- Carries the sockets through which a welding robot's cables and gas enter its base; 1,500 a year.
- Datum: centre of the base's mouth, 148 x 78 mm; the robot's left and up count as positive.
- Base threads: M5 at ±93 mm across, ±30 mm up. A 1.5 mm gasket, 200 x 98 mm, is squeezed to 1.2 mm.
- Drive socket: 44 mm shell at -42, 0; four M4 screws on a 46 mm square.
- Control socket: 36 mm shell at 16, 0; four M4 on a 38 mm square.
- Welding socket: 22 mm thread at 59, -21. Gas union: 12 mm thread at 59, 18.
- M5 earth stud at -11, 34.
- Socket ends reach 14 mm inside; wires must turn behind them.
- The centre is 67 mm above the floor. Dust, spatter, tugged cables.

A tray of 2 mm DC01 sheet does this with no tool of its own: cut by laser, then folded six times. A drawn or cast box would need one for only 1,500 a year.

The back is 164 x 94 mm, which leaves 20 mm to the floor. The box is 43.8 mm deep, so nearly 30 mm remain behind the longest socket end for the wires to turn. The two sides end in 18 mm flanges for the M5 screws; roof and floor meet the gasket with their edges.

The corners have 4.5 mm reliefs, so that folds at right angles do not tear each other. Half a millimetre stays open between roof or floor and sides, and up to 4.5 mm at both ends of each seam: at the reliefs, and at the mouth, where the flanges' folds curve away from the gasket. All of it is closed with seam sealer, struck off flush at the mouth so that the gasket lies flat.

Each socket hole is 0.5 mm over its shell or thread. The eight 5.4 mm holes take self-clinching M4 nuts, since 2 mm of sheet is too thin for a good M4 thread. The earth stud is pressed into a 5 mm hole.

The model, in CadQuery:

```python
"""Connector box.

The origin is the centre of the back's outer face, 45 mm outside the base's mouth; X points to the robot's left, Y up, Z into the base.
TUNNEL_X, BOX_X and BOX_FACE count from the floor under the robot's waist axis instead: X forward, Y left, Z up.
"""

import cadquery as cq

CLEARANCE = {3: 3.4, 4: 4.5, 5: 5.5, 6: 6.6, 8: 9, 10: 11}
CLINCH = {4: (5.4, 7.9, 2), 6: (8.7, 11, 4)}  # self-clinching nuts: hole, body, height
TUNNEL_X = -212
BOX_X = -257
BOX_W = 164
BOX_H = 94
BOX_T = 2
BOX_FLANGE = 18
BOX_SEAM, BOX_RELIEF = 0.5, 4.5  # the corners are closed with seam sealer, which is not drawn
BOX_FACE = TUNNEL_X - 1.2  # the gasket is squeezed by a fifth
DRIVE_SOCKET, CONTROL_SOCKET = (-42, 0, 44, 46), (16, 0, 36, 38)  # across, up, shell, screw pitch
WELD_SOCKET, GAS_SOCKET = (59, -21, 22), (59, 18, 12)
BOX_EARTH = (-11, 34)
BOX_SCREWS = [(x, y) for x in (-93, 93) for y in (-30, 30)]
SOCKET_SCREWS = [(u + i * p / 2, v + j * p / 2) for u, v, _, p in (DRIVE_SOCKET, CONTROL_SOCKET) for i in (-1, 1) for j in (-1, 1)]

w, h, deep, rim = BOX_W / 2, BOX_H / 2, BOX_FACE - BOX_X, BOX_W / 2 + BOX_FLANGE

# roof and floor, bent up from the back
roof_and_floor = (
    cq.Workplane("YZ")
    .polyline([
        (-h, deep), (-h, 0), (h, 0), (h, deep),
        (h - BOX_T, deep), (h - BOX_T, BOX_T), (-h + BOX_T, BOX_T), (-h + BOX_T, deep),
    ])
    .close()
    .extrude(w - BOX_T - BOX_SEAM, both=True)
)
roof_and_floor = (
    roof_and_floor.edges("|X")
    .filter(lambda e: BOX_T / 2 < e.Center().z < deep - BOX_T / 2)
    .fillet(BOX_T)
    .edges("|X and <Z")
    .fillet(2 * BOX_T)
    .cut(
        cq.Workplane("XY")
        .pushPoints([(-w, 0), (w, 0)])
        .rect(2 * BOX_RELIEF, 3 * h)
        .extrude(BOX_RELIEF)
    )
)

# back, sides and flanges
box = (
    cq.Workplane("XZ")
    .polyline([
        (-rim, deep - BOX_T), (-w, deep - BOX_T), (-w, 0),
        (w, 0), (w, deep - BOX_T), (rim, deep - BOX_T),
        (rim, deep), (w - BOX_T, deep), (w - BOX_T, BOX_T),
        (-w + BOX_T, BOX_T), (-w + BOX_T, deep), (-rim, deep),
    ])
    .close()
    .extrude(h, both=True)
)
box = (
    box.edges("|Y")
    .filter(lambda e: abs(e.Center().x) < w + 1 and BOX_T / 2 < e.Center().z < deep - BOX_T / 2)
    .fillet(BOX_T)
)
box = (
    box.edges("|Y")
    .filter(lambda e: abs(e.Center().x) < w + 1 and not BOX_T / 2 < e.Center().z < deep - BOX_T / 2)
    .fillet(2 * BOX_T)
    .cut(
        cq.Workplane("XY")
        .pushPoints([(0, -h), (0, h)])
        .rect(3 * w, 2 * BOX_RELIEF)
        .extrude(BOX_RELIEF)
    )
    .union(roof_and_floor)
)

# sockets
for u, v, shell, *_ in (DRIVE_SOCKET, CONTROL_SOCKET, WELD_SOCKET, GAS_SOCKET):
    box = box.cut(cq.Workplane("XY").center(u, v).circle((shell + 0.5) / 2).extrude(BOX_T))

# screws, clinch nuts and earth
box = box.cut(cq.Workplane("XY").pushPoints(BOX_SCREWS).circle(CLEARANCE[5] / 2).extrude(deep + BOX_T))
box = box.cut(cq.Workplane("XY").pushPoints(SOCKET_SCREWS).circle(CLINCH[4][0] / 2).extrude(BOX_T))
box = box.cut(cq.Workplane("XY").center(*BOX_EARTH).circle(5 / 2).extrude(BOX_T))

result = box
```
